Two of these hang a 1.3 kg power strip across a 19 inch rack, one at each end.
- Case: 446.6 mm long, 43.6 mm high. Each end has M3 threads 12.7 mm either side of mid-height, 12.7 and 38.1 mm behind the connector face.
- Screws supplied: M3 x 6 countersunk, head 5.6 x 1 mm.
- Rack: opening 450 mm, overall width 482.6 mm, holes 465.1 mm apart and in three rows 15.88 mm apart, the middle row at mid-height. One unit is 44.45 mm high.
- The unit goes in and out from the connector side, and its connector face lies level with the bracket's front.
- A stuck plug near one end pulls with 60 N.
- Customers fit the brackets themselves, so either should suit either end.
- Indoors; 40,000 a year.

Between case and rack there is (450 - 446.6) / 2 = 1.7 mm a side. An angle of 1.2 mm DC01 fits, paint included, provided that no screw head stands out. The leg's four countersinks are therefore 5.9 mm wide, and the heads end 0.2 mm short of its back.

The ear reaches 18 mm from the case's end, which brings the width to 482.6 mm before paint. Its three slots centre 9.25 mm out, on the rack's holes. They are 10 mm long across the rack, to take up scatter in the rails. If one ear takes the whole 60 N, the stress at its bend is 60 x 8.65 / (43.6 x 1.2² / 6) = 50 MPa, which is low for this steel.

The leg is 47 mm long, past the second row of screws, with a 34 x 5 mm slot along its mid-height. The part is symmetrical about mid-height, so it fits both ends. A progressive die makes it complete; it is then tumbled and powder coated.

The part in CadQuery (millimetres):

```python
"""Rack bracket. The leg lies on z = 0, against the case's end; the ear's front is at y = 0."""

import cadquery as cq

LENGTH = 446.6
HEIGHT = 43.6
SHEET = 1.2
BEND_R = 0.6
HOLE_GRID, BRACKET_Z = 25.4, 12.7
HEAD_D = 5.6
HEAD_RIM = 0.15
SEAT_D, SEAT_HOLE = HEAD_D + 2 * HEAD_RIM, 4.2  # the head lies flush and ends 0.2 short of the sheet's back
RACK_W, RACK_HOLES, RACK_PITCH, RACK_SLOT = 482.6, 465.1, 15.88, (10, 6.6)
BRACKET_H, LEG, LEG_SLOT, BRACKET_R = HEIGHT, 47, (34, 5), 1.5
EAR, EAR_SLOT_AT = (RACK_W - LENGTH) / 2, (RACK_HOLES - LENGTH) / 2

bracket = (
    cq.Workplane("YZ")
    .polyline([(0, 0), (LEG, 0), (LEG, SHEET), (SHEET, SHEET), (SHEET, EAR), (0, EAR)])
    .close()
    .extrude(BRACKET_H / 2, both=True)
    .edges(cq.selectors.NearestToPointSelector((0, 0, 0)))
    .fillet(BEND_R + SHEET)
    .edges(cq.selectors.NearestToPointSelector((0, SHEET, SHEET)))
    .fillet(BEND_R)
    .edges("(|Z and >Y) or (|Y and >Z)")
    .fillet(BRACKET_R)
)

ear_slots = (
    cq.Workplane("XZ", origin=(0, 0, EAR_SLOT_AT))
    .rarray(RACK_PITCH, 1, 3, 1)
    .slot2D(*RACK_SLOT, angle=90)
    .extrude(-SHEET)
)
leg_slot = (
    cq.Workplane("XY", origin=(0, BRACKET_Z + HOLE_GRID / 2, 0))
    .slot2D(*LEG_SLOT, angle=90)
    .extrude(SHEET)
)

result = (
    bracket.cut(ear_slots)
    .cut(leg_slot)
    .copyWorkplane(cq.Workplane("XY", origin=(0, BRACKET_Z + HOLE_GRID / 2, SHEET)))
    .rarray(HOLE_GRID, HOLE_GRID, 2, 2)
    .cskHole(SEAT_HOLE, SEAT_D, 90)
)
```
